The housing of a fanless IP65 servo motor, 2,000 a year, must carry away about 100 W from a stator 90 mm across. Its datum is the joint with the gearbox, which offers a 96 mm bore 6 mm deep, a 3 mm dowel and four M4 threads on a 106 mm circle; behind it lie the stator to 39 mm, its coil heads to 43.5 mm, a 12 x 28 x 8 rotor bearing at 30 to 38 mm, a 36.83 mm resolver body from 45 mm, whose three M3 clamp screws share a 44 mm circle with an M3 earth screw, and a cover at 54 mm with an 82 mm register and four M3 screws on a 92 mm circle. Two M23 receptacles with 25.4 mm square feet and M2.5 screws on a 19.8 mm square stand side by side, 28 mm apart and 38.5 mm behind the datum, and their leads must reach plugs under the cover, where the winding's two sockets, 8.6 mm across, also end on a 64 mm circle.

Heat leaves through the wall, so the stator is bonded straight into the bore with 0.05 mm of room. A356 conducts well and casts barrel, scallops and inner tower in one shot. Joints and seats are then turned.

- **Tower:** the rear bearing sits in a tower that reaches forward inside the rotor. This saves length, and the resolver fits into the tower's rear.
- **End wall:** it is 4 mm thick. Two arc-shaped windows pass the leads, and two 9 mm holes let the winding's sockets through and clock the stator.
- **Scallops:** four open ways bring the M4 heads to 26 mm behind the joint, within reach of a straight key. They leave at least 3.9 mm of wall outside the stator.
- **Pad:** a milled flat 53.5 mm above the axis seats both receptacles. A 17 mm hole under each takes its leads.
- **Sealing:** O-ring grooves lie in the front spigot and the rear register.

CAD program (CadQuery, mm):

```python
"""Motor housing, drawn about z: the joint with the gearbox lies at z = -70, the rear is toward -z, and +y is up."""

import math
import cadquery as cq

EDGE = 0.3
LEAD = 0.5
PLAY, PILOT_PLAY, COVER_PLAY, BOND = 0.03, 0.015, 0.06, 0.05  # play on the diameter: the resolver, the front spigot, the cover, the stator
SEAT_FIT = 0.02
PITCH = {2.5: 0.45, 3: 0.5, 4: 0.7, 6: 1, 8: 1}  # of the tapped holes
CLEAR = {2.5: 2.9, 3: 3.4, 4: 4.5, 5: 5.5}
DRILL_POINT = 140
TAP_RUN = 3  # pitches drilled beyond a thread
DRAFT = 2
FIXED_BEARING, FIXED_BEARING_Z = (12, 28, 8), -108  # 6001-2Z
CLIP_T, CLIP_SLOT = 1.2, 1.3  # rings are picked by thickness, so that their bearings have no end float
FIXED_CLIP = (29.4, 4.8, 2.9, 2, 5.4)  # DIN 472: groove, lug, back, plier hole, gap
CORD_DEPTH = 1.15
CORD_SLOT = 2
DOWEL_HOLE = 3.1
DOWEL_DEPTH = 5.5
DOWEL_ANGLE = 270
JOINT_PCD = 106
BLUE_D = 119
BLUE_END = -70
WALL_BORE = 24
SPIGOT_D = 96
SPIGOT_Z = -64.5
CAST_R = 1.5


def drafted(d, depth):
    """A diameter after so much depth of draft; a negative depth narrows it."""
    return d + 2 * depth * math.tan(math.radians(DRAFT))


STATOR_D = 90
STACK_Z = -109
RESOLVER_D = 36.83
RESOLVER_HEAD_D = 31
RESOLVER_SEAT = -115
FIXED_SEAT_D = FIXED_BEARING[1] - SEAT_FIT
MOTOR_END = -124
BARREL_R = 310
BARREL_CREST = -60
SCALLOP_Z, SCALLOP_R, SCALLOP_FLOOR, SCALLOP_FLARE, SCALLOP_DRAFT = -96, 4.5, 49.2, 12, 1
MOTOR_SCREWS = 4
MOTOR_ANGLE = 45
PAD_Y, PAD_HALF, PAD_REAR, PAD_FRONT, PAD_R = 53.5, 27, -122, -95.5, 3
PAD_BREAK_FROM, PAD_BREAK_OUT = 8, 0.2  # the pad's broken edge starts where it stands clear of the barrel; its vee lies just outside the edge
SOCKET_Z, SOCKET_X, SOCKET_HOLES, SOCKET_THREAD = -108.5, 14, 19.8, 6  # M23 flange, M2.5 on a 19.8 square
LEAD_HOLE = (17, 18)  # under each connector
FLOOR_Z, STACK_STOP_D, TOWER_D, TOWER_Z, BEARING_TOWER_D, BEARING_TOWER_Z = -120, 87, 50, -111, 36.5, -96.5
REGISTER_D, REGISTER_BORE, REGISTER_END = 82, 76, -128.5
WINDOW_D, WINDOW_PCD, WINDOW_EDGE, WINDOW_FROM, WINDOW_ARC = 9, 64, 0.4, 35, 25  # a way on each side of the top for the receptacles' leads and plugs
PHASE_ANGLE, THERMISTOR_ANGLE = 270, 330  # the stator's sockets stand through two holes in the end wall, which clock it
CLAMP_PCD, CLAMP_ANGLES, EARTH_ANGLE = 44, (90, 210, 330), 270  # M3
COVER_PCD = 92
COVER_SCREWS = 4
COVER_THREAD = 7.5
COVER_CROWN = -139.5


def barrel_d(z):
    rise = lambda at: math.sqrt(BARREL_R ** 2 - (at - BARREL_CREST) ** 2)
    return BLUE_D + 2 * (rise(z) - rise(BLUE_END))


MOTOR_HOUSING = (
    [(SPIGOT_D - PILOT_PLAY, SPIGOT_Z, LEAD), (SPIGOT_D - PILOT_PLAY, BLUE_END), (BLUE_D - 2 * EDGE, BLUE_END), (barrel_d(BLUE_END - EDGE), BLUE_END - EDGE),
     (barrel_d(MOTOR_END + LEAD), MOTOR_END + LEAD, 0, BARREL_R), (barrel_d(MOTOR_END) - 2 * LEAD, MOTOR_END),
     (REGISTER_D - COVER_PLAY, MOTOR_END), (REGISTER_D - COVER_PLAY, REGISTER_END, LEAD)],
    [(REGISTER_BORE, REGISTER_END, EDGE), (REGISTER_BORE, MOTOR_END), (RESOLVER_D + PLAY, MOTOR_END, EDGE), (RESOLVER_D + PLAY, RESOLVER_SEAT),
     (RESOLVER_HEAD_D + 1, RESOLVER_SEAT), (RESOLVER_HEAD_D + 1, TOWER_Z), (WALL_BORE, TOWER_Z), (WALL_BORE, FIXED_BEARING_Z), (FIXED_SEAT_D, FIXED_BEARING_Z),
     (FIXED_SEAT_D, BEARING_TOWER_Z, LEAD), (BEARING_TOWER_D, BEARING_TOWER_Z), (drafted(BEARING_TOWER_D, BEARING_TOWER_Z - TOWER_Z), TOWER_Z, -CAST_R),
     (TOWER_D, TOWER_Z, -CAST_R), (drafted(TOWER_D, TOWER_Z - FLOOR_Z), FLOOR_Z, -CAST_R), (drafted(STACK_STOP_D, FLOOR_Z - STACK_Z), FLOOR_Z, -CAST_R),
     (STACK_STOP_D, STACK_Z), (STATOR_D + BOND, STACK_Z), (STATOR_D + BOND, SPIGOT_Z, LEAD)])
SPIGOT_GROOVE = (SPIGOT_D - 2 * CORD_DEPTH, BLUE_END + 1.5, BLUE_END + 1.5 + CORD_SLOT)
REGISTER_GROOVE = (REGISTER_D - 2 * CORD_DEPTH, MOTOR_END - 1 - CORD_SLOT, MOTOR_END - 1)
FIXED_CLIP_Z = FIXED_BEARING_Z + FIXED_BEARING[2]
FIXED_CLIP_GROOVE = (FIXED_CLIP[0], FIXED_CLIP_Z + CLIP_T - CLIP_SLOT, FIXED_CLIP_Z + CLIP_T)


def corners(outline):
    """The points of an outline with its corners cut, as (diameter, z, radius of the arc that leads there)."""
    loop, points = outline[0] + outline[1], []
    for k, point in enumerate(loop):
        d, z, size, radius = (*point, 0, 0)[:4]
        if not size:
            points.append((d, z, radius))
            continue
        back, on = (cq.Vector((other[0] - d) / 2, other[1] - z).normalized() for other in (loop[k - 1], loop[(k + 1) % len(loop)]))
        leg = size if size > 0 else -size / math.tan(back.getAngle(on) / 2)
        for way, arc in ((back, radius), (on, 0 if size > 0 else math.copysign(size, back.cross(on).z))):
            points.append((d + 2 * way.x * leg, z + way.y * leg, arc))
    return points


def turned(outline):
    """A turned piece, from the outside and the inside of its half section."""
    (d, z, _), *others = corners(outline)
    profile = cq.Workplane("XZ").moveTo(d / 2, z)
    for d, z, radius in others:
        profile = profile.radiusArc((d / 2, z), radius) if radius else profile.lineTo(d / 2, z)
    return profile.close().revolve(360, (0, 0), (0, 1))


def groove(sizes, seat_d):
    """The ring that cuts a groove into a seat."""
    floor, rear, front = sizes
    inner, outer = sorted((floor, seat_d + math.copysign(1, seat_d - floor)))
    return cq.Workplane("XY", origin=(0, 0, rear)).circle(outer / 2).circle(inner / 2).extrude(front - rear)


def polar(radius, angle):
    return radius * math.cos(math.radians(angle)), radius * math.sin(math.radians(angle))


def spaced(count, first=0):
    return [first + 360 * k / count for k in range(count)]


def bolt_circle(pcd, angles):
    return [polar(pcd / 2, angle) for angle in angles]


def front_face(z):
    return cq.Plane(origin=(0, 0, z), normal=(0, 0, 1))


def rear_face(z):
    return cq.Plane(origin=(0, 0, z), normal=(0, 0, -1))


def holes(body, face, points, steps, chamfer_size=EDGE, pointed=False):
    """Holes into a face, at points (x, y) of the piece or in space; steps are (diameter, depth), the widest first."""
    (mouth, _), (last, depth) = steps[0], steps[-1]
    wall, top = [(mouth + 2 * chamfer_size, 0), (mouth, -chamfer_size)] if chamfer_size else [(mouth, 0)], 0
    for k, (d, deep) in enumerate(steps):
        wall += [(d, -top)] * (k > 0) + [(d, -deep)]
        top = deep
    tip = depth + pointed * last / 2 / math.tan(math.radians(DRILL_POINT / 2))
    tool = turned((wall, [(0, -tip), (0, 0)])).val()
    for point in points:
        place = cq.Plane(origin=(*point, face.origin.z)[:3], normal=face.zDir)
        body = body.cut(cq.Workplane(obj=tool.moved(cq.Location(place))))
    return body


def tapped(body, face, points, size, depth, run=TAP_RUN, chamfer_size=EDGE):
    return holes(body, face, points, [(size, depth), (size - PITCH[size], depth + run * PITCH[size])], chamfer_size, True)


def scallops():
    """The four ways for the motor screws, which open toward the rear."""
    wires, centre, reach = [], SCALLOP_FLOOR + SCALLOP_R, 10
    for z in (SCALLOP_Z, COVER_CROWN - 2):
        radius = SCALLOP_R + (SCALLOP_Z - z) * math.tan(math.radians(SCALLOP_DRAFT))
        x, y = polar(radius, 90 + SCALLOP_FLARE)
        out, up = polar(reach, SCALLOP_FLARE)
        lip_x = centre + x
        wires.append(
            cq.Workplane("XY", origin=(0, 0, z))
            .moveTo(lip_x, y)
            .threePointArc((centre - radius, 0), (lip_x, -y))
            .lineTo(lip_x + out, -y - up)
            .lineTo(lip_x + out, y + up)
            .close()
            .val()
        )
    one = cq.Workplane(obj=cq.Solid.makeLoft(wires, True))
    return [one.rotate((0, 0, 0), (0, 0, 1), angle) for angle in spaced(MOTOR_SCREWS, MOTOR_ANGLE)]


def connector_pad(top, front):
    """The block under the connectors, which widens toward the front by its draft."""
    wires = []
    for z in (PAD_REAR, front):
        grow = (z - PAD_REAR) * math.tan(math.radians(SCALLOP_DRAFT))
        half = PAD_HALF + grow
        wires.append(cq.Wire.makePolygon(
            [cq.Vector(x, y, z) for x, y in ((-half, top + grow), (-half, 40), (0, 48), (half, 40), (half, top + grow))], close=True))
    return cq.Workplane(obj=cq.Solid.makeLoft(wires, True))


def is_pad_root(edge):
    """Whether an edge is one where the pad's two sides meet the barrel."""
    return edge.geomType() != "LINE" and edge.BoundingBox().zlen > 15 and abs(abs(edge.Center().x) - PAD_HALF) < 1


def is_way_edge(edge):
    """Whether an edge bounds one of the ways for the leads, between the tower and the register."""
    centre = edge.Center()
    return centre.y > 0 and TOWER_D / 2 < math.hypot(centre.x, centre.y) < REGISTER_BORE / 2


MOTOR_POINTS = bolt_circle(JOINT_PCD, spaced(MOTOR_SCREWS, MOTOR_ANGLE))
DOWEL_POINTS = bolt_circle(JOINT_PCD, [DOWEL_ANGLE])
COVER_POINTS = bolt_circle(COVER_PCD, spaced(COVER_SCREWS))
CLAMP_POINTS = bolt_circle(CLAMP_PCD, CLAMP_ANGLES)
EARTH_POINTS = bolt_circle(CLAMP_PCD, [EARTH_ANGLE])
MATE_POINTS = bolt_circle(WINDOW_PCD, (PHASE_ANGLE, THERMISTOR_ANGLE))
WINDOW_STARTS = (90 - WINDOW_FROM - WINDOW_ARC, 90 + WINDOW_FROM)
SOCKET_POINTS = [(side * SOCKET_X, PAD_Y, SOCKET_Z) for side in (-1, 1)]
SOCKET_SCREW_POINTS = [(x + u * SOCKET_HOLES / 2, y, z + v * SOCKET_HOLES / 2) for x, y, z in SOCKET_POINTS for u in (-1, 1) for v in (-1, 1)]
PAD_RAMP = [(barrel_d(PAD_FRONT + 4) - 0.4, PAD_FRONT + 4.2), (BLUE_D + 8, PAD_FRONT - 1)]  # the turned front end of the pad
PAD_EDGES = [[(side * PAD_BREAK_FROM, PAD_Y, PAD_REAR - PAD_BREAK_OUT),
              *[(side * (PAD_HALF + PAD_BREAK_OUT + (z - PAD_REAR) * math.tan(math.radians(SCALLOP_DRAFT))), PAD_Y, z) for z in (PAD_REAR - PAD_BREAK_OUT, PAD_FRONT - EDGE)]]
             for side in (-1, 1)]

housing = (
    connector_pad(PAD_Y + 1, PAD_FRONT + 6)
    .intersect(turned((PAD_RAMP + [(PAD_RAMP[1][0], MOTOR_END)], [(STATOR_D + 4, MOTOR_END), (STATOR_D + 4, PAD_RAMP[0][1])])))
    .union(turned(MOTOR_HOUSING))
)
housing = housing.edges().filter(is_pad_root).fillet(CAST_R)

flat = (  # the connectors' seat
    cq.Workplane("YZ")
    .moveTo(PAD_Y, MOTOR_END - 1)
    .lineTo(PAD_Y, PAD_FRONT)
    .tangentArcPoint((PAD_R, PAD_R))
    .lineTo(PAD_Y + 10, PAD_FRONT + PAD_R)
    .lineTo(PAD_Y + 10, MOTOR_END - 1)
    .close()
    .extrude(PAD_HALF + 5, both=True)
)
housing = housing.cut(flat)

for points in PAD_EDGES:  # the seat's broken edges
    path = cq.Wire.makePolygon([cq.Vector(*point) for point in points])
    vee = (
        cq.Workplane(cq.Plane(origin=points[0], xDir=(0, 1, 0), normal=(1, 0, 0)))
        .polygon(4, 2 * (EDGE + PAD_BREAK_OUT))
        .sweep(path, transition="right")
    )
    housing = housing.cut(vee)

for scallop in scallops():
    housing = housing.cut(scallop)

housing = (
    housing
    .cut(groove(SPIGOT_GROOVE, SPIGOT_D))
    .cut(groove(REGISTER_GROOVE, REGISTER_D))
    .cut(groove(FIXED_CLIP_GROOVE, FIXED_BEARING[1]))
)

housing = holes(housing, front_face(BLUE_END), MOTOR_POINTS, [(CLEAR[4], BLUE_END - SCALLOP_Z)], 0)
housing = holes(housing, front_face(BLUE_END), DOWEL_POINTS, [(DOWEL_HOLE, DOWEL_DEPTH)], 0, True)
housing = tapped(housing, rear_face(MOTOR_END), COVER_POINTS + CLAMP_POINTS + EARTH_POINTS, 3, COVER_THREAD, chamfer_size=0)
for face in (rear_face(MOTOR_END), front_face(FLOOR_Z)):
    housing = holes(housing, face, MATE_POINTS, [(WINDOW_D, FLOOR_Z - MOTOR_END - 1)], WINDOW_EDGE)

for start in WINDOW_STARTS:  # the ways for the leads
    inner, outer = (WINDOW_PCD - WINDOW_D) / 2, (WINDOW_PCD + WINDOW_D) / 2
    middle, end = start + WINDOW_ARC / 2, start + WINDOW_ARC
    way = (
        cq.Workplane("XY", origin=(0, 0, MOTOR_END))
        .moveTo(*polar(inner, start))
        .threePointArc(polar(inner, middle), polar(inner, end))
        .tangentArcPoint(polar(outer, end), relative=False)
        .threePointArc(polar(outer, middle), polar(outer, start))
        .tangentArcPoint(polar(inner, start), relative=False)
        .close()
        .extrude(FLOOR_Z - MOTOR_END)
    )
    housing = housing.cut(way)
housing = housing.edges("%CIRCLE").filter(is_way_edge).chamfer(WINDOW_EDGE)

seat = cq.Plane(origin=(0, PAD_Y, 0), normal=(0, 1, 0))
housing = holes(housing, seat, SOCKET_POINTS, [LEAD_HOLE], LEAD)
housing = tapped(housing, seat, SOCKET_SCREW_POINTS, 2.5, SOCKET_THREAD, 2, 0)

result = housing
```
